Rear cover of the left thigh on a rigid robot figure. Datum: x outward from the figure's middle, y backward from the leg tube's axis, z from the floor.

The front cover meets it at y 0 and has a rebate 1.5 mm under its skin and 2.3 deep. Below, the knee cover ends along a line from x 20, z 591 to x 190, z 618; it is about 90 wide there and 48 deep behind the seam. Above, it ends along a line through (20, 712), (78, 801), (101, 850) and (139, 908), where a dark filler is bonded on that closes the gap to the pelvis cover.

A steel tube 32 in diameter runs inside, leaning inward: its axis is at x 102 at z 640, x 81 at z 760 and x 70 from z 823 up. At the first two heights it has cross holes for M4, with threads waiting in front of it. Only knocks and cleaning load the cover. Screws may show at the back only. 500 a year.

Moulded ABS, white, with a 3 mm wall and 1° of draft from the seam, so it leaves the tool straight backward. It swells to 68 mm deep at mid-thigh and is closed by end walls along the knee and groin lines. Each stands 0.3 mm back from its line at the seam, as the knee cover's end does. The draft of both walls widens the gap between these two covers from 0.6 mm at the seam to about 2.3 mm at the very back.

Both screws pull the shell against the tube. Their bosses start on its rear face at y 16, and the heads seat on 3 mm floors at the bottom of 9.5 mm wells, about 37 and 47 mm deep. That keeps the heads out of sight.

Along the seam a lip 2 mm high and about 1.3 thick stands inside the front cover's edge. It keeps the two skins level and closes the view inside. The lower end wall has a half-round way for the tube. The groin wall has a notch 44 wide, where the leaning tube crosses into the pelvis.

The part in CadQuery (millimetres):

```python
"""Left thigh back."""

import math
import cadquery as cq

FRONT, BACK = -1, 1
CLEAR = {3: 3.4, 4: 4.5, 5: 5.5, 6: 6.6, 8: 9}  # clearance holes, ISO 273 medium
WALL, DRAFT = 3, 1
SEAM = 0.3  # each shell stands back so far from the line that it shares with the next
PAST = 3  # a half shell's widest line lies so far behind its parting, which gives the rim its draft
REACH = 150  # deeper than any half shell of the figure
WELL_D, WELL_BOSS_D, WELL_FLOOR = 9.5, 14.5, 3  # screw wells of the rear halves
LIP_H, REBATE, LIP_PLAY = 2, 1.5, 0.2  # half-lap seams: the rear half's lip stands in a rebate that begins so far under the front half's skin
OVER = -LIP_H - 0.5  # rooms and openings begin so far before the parting, and pass the lip
LEG_X = 122
HIP_X = 70
LEG_D = 32
LEG_KNEE_Z = 528
LEG_LEAN = 10
LEG_HIP_Z = LEG_KNEE_Z + (LEG_X - HIP_X) / math.tan(math.radians(LEG_LEAN))
THIGH = ((586, 67, 150, 44, 46, 2.2), (608, 58, 155, 51, 51, 2.2), (650, 45, 160, 60, 58, 2.3), (722, 37, 162, 68, 66, 2.3), (760, 38, 159, 69, 68, 2.3), (815, 42, 153, 67, 68, 2.3), (863, 50, 145, 60, 62, 2.3), (888, 58, 132, 48, 50, 2.3), (904, 66, 119, 38, 40, 2.3))
THIGH_LINE = ((20, 591), (190, 618))
GROIN_LINE = ((20, 712), (78, 801), (101, 850), (139, 908))


def leg_x(z):
    """The leg tube's axis at a height."""
    return LEG_X - (min(max(z, LEG_KNEE_Z), LEG_HIP_Z) - LEG_KNEE_Z) * math.tan(math.radians(LEG_LEAN))


THIGH_BOLTS = tuple((leg_x(z), LEG_D / 2, z) for z in (640, 760))


def faired(rows):
    """Rows a quarter of a millimetre apart, on curves through the given ones that never overshoot them."""
    lengths = [math.hypot(b[0] - a[0], max(abs(v - u) for u, v in zip(a[1:], b[1:]))) for a, b in zip(rows, rows[1:])]
    rates = [[(v - u) / h for u, v in zip(a, b)] for a, b, h in zip(rows, rows[1:], lengths)]
    slopes = [rates[0], *([2 * p * q / (p + q) if p * q > 0 else 0 for p, q in zip(a, b)] for a, b in zip(rates, rates[1:])), rates[-1]]
    fine = []
    for k, h in enumerate(lengths):
        count = math.ceil(4 * h)
        for t in (i / count for i in range(count)):
            fine.append([(1 + 2 * t) * (1 - t) ** 2 * a + t * (1 - t) ** 2 * h * p + t * t * (3 - 2 * t) * b + t * t * (t - 1) * h * q for a, b, p, q in zip(rows[k], rows[k + 1], slopes[k], slopes[k + 1])])
    return [*fine, list(rows[-1])]


def sections(rows, inset=0):
    """Rows at even steps along the surface that lies inset under the one through the given rows."""
    fine = faired(rows)
    if inset:
        low, high, inner = rows[0][0] + inset, rows[-1][0] - inset, []
        for z in (low, *(r[0] for r in fine[::2] if low < r[0] < high), high):
            window = [r for r in fine if z - inset - 1e-6 < r[0] <= z + inset + 1e-6]
            near = [(r, math.sqrt(max(inset**2 - (r[0] - z) ** 2, 0))) for r in window]
            inner.append([z, max(r[1] + d for r, d in near), *(min(r[i] - d for r, d in near) for i in range(2, len(rows[0]) - 1)), max(near, key=lambda n: n[1])[0][-1]])
        fine = inner
    run = [0]
    for a, b in zip(fine, fine[1:]):
        run.append(run[-1] + math.hypot(b[0] - a[0], max(abs(v - u) for u, v in zip(a[1:], b[1:]))))
    count = min(max(round(run[-1] / 14), 8), 22)
    return [next(row for row, length in zip(fine, run) if length > run[-1] * k / count - 1e-6) for k in range(count + 1)]


def arch(half, depth, full, lean=0):
    """The six poles of half an oval."""
    rise, shoulder = 0.63 + 0.37 * (full - 2), 0.52 + 0.45 * (full - 2)
    poles = [(half, 0), (half - rise * depth * math.tan(math.radians(lean)), rise * depth), (shoulder * half, (1.6 - rise / 2) * depth)]
    return poles + [(-u, v) for u, v in poles[::-1]]


def skin(rows, side, inset=0):
    """The front or back half of a body, lofted upward through its rows."""
    wires = []
    for z, x0, x1, front, back, full in sections(rows, inset):
        poles = [cq.Vector((x0 + x1) / 2 + u, side * (v - PAST), z) for u, v in arch((x1 - x0) / 2, (front if side == FRONT else back) + PAST, full, DRAFT)]
        wires.append(cq.Wire.assembleEdges([cq.Edge.makeBezier(poles), cq.Edge.makeLine(poles[-1], poles[0])]))
    return cq.Workplane(obj=cq.Solid.makeLoft(wires))


def parting(side, x=0, y=0, z=0):
    """A workplane that faces the wall on that side, y behind the parting."""
    return cq.Workplane(cq.Plane((x, side * y, z), (0, 0, 1), (0, side, 0)))


def drafted(outline, side, inset, start=0, end=REACH, radius=10):
    """An (x, z) outline with rounded corners, drawn out from the parting with draft."""
    face = cq.Face.makeFromWires(cq.Wire.makePolygon([cq.Vector(x, side * start, z) for x, z in outline], close=True))
    rounded = face.fillet2D(radius, face.Vertices()).outerWire()
    return parting(side, y=start).add(rounded.offset2D(-inset)).toPending().extrude(end - start, taper=DRAFT)


def turned(profile, origin):
    """A solid of revolution from (r, height) points, about the y direction."""
    return cq.Workplane("ZY", origin=origin).polyline(profile).close().revolve(360, (0, 0, 0), (0, 1, 0))


def taper(length, angle=DRAFT):
    return length * math.tan(math.radians(angle))


def well_boss(origin):
    return turned([(CLEAR[4] / 2, 0), (WELL_BOSS_D / 2, 0), (WELL_BOSS_D / 2 + taper(REACH), REACH), (0, REACH), (0, WELL_FLOOR), (CLEAR[4] / 2, WELL_FLOOR)], origin)


def well(origin):
    return turned([(0, WELL_FLOOR), (WELL_D / 2, WELL_FLOOR), (WELL_D / 2 + taper(REACH), REACH), (0, REACH)], origin)


def lip(rows, outline, openings):
    """The rear half's lip, before it is hollowed. It stops short of openings."""
    inset = REBATE + LIP_PLAY
    plate = skin(rows, FRONT, inset).intersect(drafted(outline, FRONT, SEAM + inset, 0, LIP_H))
    for way in openings:
        box = way.val().BoundingBox()
        plate = plate.cut(cq.Workplane("XY").box(box.xlen + 2, 2 * PAST, box.zlen + 2).translate((box.center.x, 0, box.center.z)))
    return plate


def saddle(z0, z1):
    """The way of the leg tube through an end wall."""
    a, b = (cq.Vector(leg_x(z), -SEAM, z) for z in (z0, z1))
    return cq.Workplane(cq.Plane(a, (0, 1, 0), b - a)).circle(LEG_D / 2 + 2 * SEAM).extrude((b - a).Length)


def notch(width, z0, z1, depth, x=0):
    return parting(BACK, x, OVER, (z0 + z1) / 2).rect(z1 - z0, width).extrude(depth - OVER, taper=DRAFT)


THIGH_OUTLINE = (*THIGH_LINE, (THIGH_LINE[1][0], GROIN_LINE[-1][1]), *GROIN_LINE[::-1])


def make_left_thigh_back():
    openings = [saddle(590, 620), notch(44, 768, 850, LEG_D / 2 + SEAM, 76)]

    outside = skin(THIGH, BACK).intersect(drafted(THIGH_OUTLINE, BACK, SEAM))
    outside = outside.union(lip(THIGH, THIGH_OUTLINE, openings))
    room = skin(THIGH, BACK, WALL).intersect(drafted(THIGH_OUTLINE, BACK, SEAM + WALL, OVER))
    for way in openings:
        room = room.union(way)

    for bolt in THIGH_BOLTS:
        outside = outside.cut(well(bolt))
        room = room.cut(well_boss(bolt))
    return outside.cut(room)


result = make_left_thigh_back()
```
